- A fixed toothed segment along which a motor's pinion walks to tilt a head by 25° each way.
- Datum: the tilt axis, on the mounting plane; x to the back, y up.
- Pinion: 16 teeth, module 1, 20°, brass. Its centre runs at radius 48.15, at 50° above x in mid-travel. Its teeth span -0.25 to 6.25 mm from the mounting plane.
- Mounting: bosses for 2.9 mm screws at (26, 20.3) and (50, 3); a locating peg of 2.9 mm at (36, 7.5).
- The wall that carries the motor sweeps past 8 mm above the mounting plane, and the heads of the motor's screws 6.6 mm above it, over the rim and teeth.
- Home sensor: reflective, looking through that wall at radius 38, 88.5° above x in mid-travel. The sector's upper end is its flag, so the part is white.
- Peak torque at the tilt axis: 0.55 N m. Runs dry.
- 3,000 a year.

The centre distance leaves room for an 80-tooth gear, 5:1, of which only a piece is needed. Travel is 50°, and teeth come every 4.5°. Thirteen teeth put the last one 2° past each end of travel, so the pinion never runs off. The rim ends at 79.25° above x, so its edge trips the home sensor 9° from mid-travel.

The peak load is 0.55 / 0.040 = 14 N on a tooth, light enough for moulded acetal, which also runs dry against brass. The teeth are 6 mm wide, on a rim about 2.5 mm thick. A web of 3.2 mm joins them to the screws. Its height matters: a 2.9 mm screw's head adds 2.4 mm, so it stays below the teeth's face and clear of the sweeping wall. The motor's screw heads pass 0.6 mm over that face, so the teeth can't be made wider on this side.

The peg takes a 3.05 mm hole and sets the place, while the screws clamp and, with a little play in their 3.2 mm holes, set the angle. The flat back is the parting face.

The part in OpenSCAD (millimetres):

```openscad
// Tilt sector.

$fn = 180;
eps = 0.01;

MODULE = 1;
PRESSURE_ANGLE = 20;
BACKLASH = 0.1;
MEDIUM = 2.9;
TILT_TEETH = 80;
TILT_MOTOR_ANGLE = 50;
SECTOR_X = [25, 31];
SECTOR_SCREWS = [[26, 20.3], [50, 3]];
SECTOR_PEG = [36, 7.5];

rim = 36.3;
second = SECTOR_SCREWS[1];
plate = 3.2;

function polar(r, angle) = r * [cos(angle), sin(angle)];

// Points of an arc from a through b to c, both ends included.
function arc(a, b, c) =
    let (
        u = b - a,
        v = c - a,
        turn = cross(u, v),
        centre = a + [v.y * (u * u) - u.y * (v * v), u.x * (v * v) - v.x * (u * u)] / (2 * turn),
        r = norm(a - centre),
        from = atan2(a.y - centre.y, a.x - centre.x),
        to = atan2(c.y - centre.y, c.x - centre.x),
        ccw = ((to - from) % 360 + 360) % 360,
        sweep = turn > 0 ? ccw : ccw - 360,
        n = max(2, ceil($fn * abs(sweep) / 360))
    )
    [for (i = [0:n]) centre + polar(r, from + sweep * i / n)];

// Involute teeth, the middle one on +x: a sector of so many teeth on a rim of that inner radius.
module gear(teeth, count, rim) {
    pitch = teeth * MODULE / 2;
    base = pitch * cos(PRESSURE_ANGLE);
    root = pitch - 1.25 * MODULE;
    tip = pitch + MODULE;
    mid = (2 * root + tip) / 3;
    end = count * 180 / teeth;

    function involute(r) = let (a = acos(base / r)) tan(a) * 180 / PI - a;

    function flank(r, angle, side) =
        polar(r, angle + side * ((PI * MODULE / 2 - BACKLASH) / (2 * pitch) * 180 / PI
                                 + involute(pitch) - involute(r)));

    polygon(concat(
        [for (k = [0:count - 1])
            let (a = (k - floor(count / 2)) * 360 / teeth)
            each concat(
                arc(flank(root, a, -1), flank(mid, a, -1), flank(tip, a, -1)),
                arc(flank(tip, a, 1), flank(mid, a, 1), flank(root, a, 1))
            )],
        [polar(root, end)],
        arc(polar(rim, end), polar(rim, 0), polar(rim, -end)),
        [polar(root, -end)]
    ));
}

module arm() {
    polygon(concat(
        arc(polar(rim - 3, 79), polar(29.5, 55), polar(28.5, 25)),
        [second + [-14, -1]],
        arc(second + [0, -4.5], second + [4.5, 0], second + [0, 4.5]),
        [polar(41, 13)],
        arc(polar(rim + 1, 19), polar(rim + 1, 50), polar(rim + 1, 79))
    ));
}

module hole(at, d) {
    translate([at.x, at.y, -eps])
        cylinder(d = d, h = 4 + eps);
}

difference() {
    union() {
        linear_extrude(SECTOR_X[1] - SECTOR_X[0])
            rotate(TILT_MOTOR_ANGLE)
                gear(TILT_TEETH, 13, rim);
        linear_extrude(plate)
            arm();
    }
    for (p = SECTOR_SCREWS)
        hole(p, MEDIUM + 0.3);
    hole(SECTOR_PEG, 3.05);
}
```
